Each track frame of a small crawler bolts to the outside of the main frame, and this plate is its face. Positions are millimetres behind the front idler's axis / above ground.

- The frame's side plate has M12 clearance holes at 305/290, 365/378, 450/288, 535/288, 720/285, 720/378 and 853/335.
- M10 bolt heads stand on the side plate at 590/360, 640/287 and 753/382.
- Two upright gussets, at 480 and 780, and a sloping skin whose top edge is at 399 are welded to the outer face.
- A cross wall of the frame lies at 872 to 875; the plate should reach it. A round housing, 140 across, is centred at 960/354.
- The track pushes up with 8.1 kN in a shock, 157 mm outside the side plate.
- 200 a year, half of them for each side.

The upward push tries to pull the plate's foot off the frame while its top edge bears. The moment is 8.1 kN × 157 mm = 1.27 kNm. Four of the seven bolts sit low, about 117 mm under the top edge, so they share 10.9 kN, or 2.7 kN each. That is little for an M12.

The plate has to spread this between gussets and bolts without dishing, and take welds on one face while lying flat on the other. I use 8 mm S355, laser-cut, with no machining.

It runs from about 275 to 875 and from 266 to 405 high. The rear edge ends over the cross wall, so load passes straight into it, and stays 15 mm clear of the housing. The front edge slopes back towards the top, just ahead of the first two bolts.

Holes of 30 mm clear the three bolt heads, and two of 50 mm save weight between the bolts.

The part in CadQuery (millimetres):

```python
"""Mount plate."""

from math import cos, radians, sin
import cadquery as cq

SKIN = 3
HEAVY = 8
CLEAR = {3: 3.4, 4: 4.5, 5: 5.5, 6: 6.6, 8: 9, 10: 11, 12: 13.5, 16: 17}
ROAD_XS = (215, 405, 555, 705, 855)
FRAME_TOP = 405
FRAME_LOW = 262
CROSS_X = 505
TRAY_X = 872
MOUNT_REAR = TRAY_X + SKIN
GUSSET_XS = [(ROAD_XS[k] + ROAD_XS[k + 1]) / 2 for k in (1, 3)]  # midway between two road wheels
THROUGH_BOLTS = ((305, 290), (365, 378))
INNER_BOLTS = ((GUSSET_XS[0] - 30, 288), (CROSS_X + 30, 288), (720, 378), (MOUNT_REAR - 22, 335), (720, 285))
PIVOT_XS, PIVOT_Z = (-15, 590), 360
LINK_L = 245
LINK_RS = (30, 24)
PIN_D = 20
STOPS = ((160, 5, 1), (80, 30, -1))  # two pins stop a link that swings inside the frame, one over it and one under: how far along the link, its drop there in degrees, and the side


def link_stop(along, drop, side):
    off = side * (LINK_RS[0] + (LINK_RS[1] - LINK_RS[0]) * along / LINK_L + PIN_D / 2)
    c, s = cos(radians(drop)), sin(radians(drop))
    return PIVOT_XS[1] + along * c + off * s, PIVOT_Z - along * s + off * c


LINK_STOPS = [link_stop(*stop) for stop in STOPS]


def make_mount_plate():
    return (
        cq.Workplane("XY")
        .polyline([(285, FRAME_LOW + 14), (MOUNT_REAR - 10, FRAME_LOW + 14), (MOUNT_REAR - 10, FRAME_TOP - 10), (355, FRAME_TOP - 10)])
        .close()
        .offset2D(10, "arc")
        .extrude(HEAVY)
        .faces(">Z")
        .workplane(origin=(0, 0, HEAVY))
        .pushPoints(THROUGH_BOLTS + INNER_BOLTS)
        .hole(CLEAR[12])
        .pushPoints([(PIVOT_XS[1], PIVOT_Z), *LINK_STOPS])
        .hole(30)  # room for the heads of the pins' bolts
        .pushPoints([(x, 325) for x in (425, 690)])
        .hole(50)  # lightening
    )


result = make_mount_plate()
```
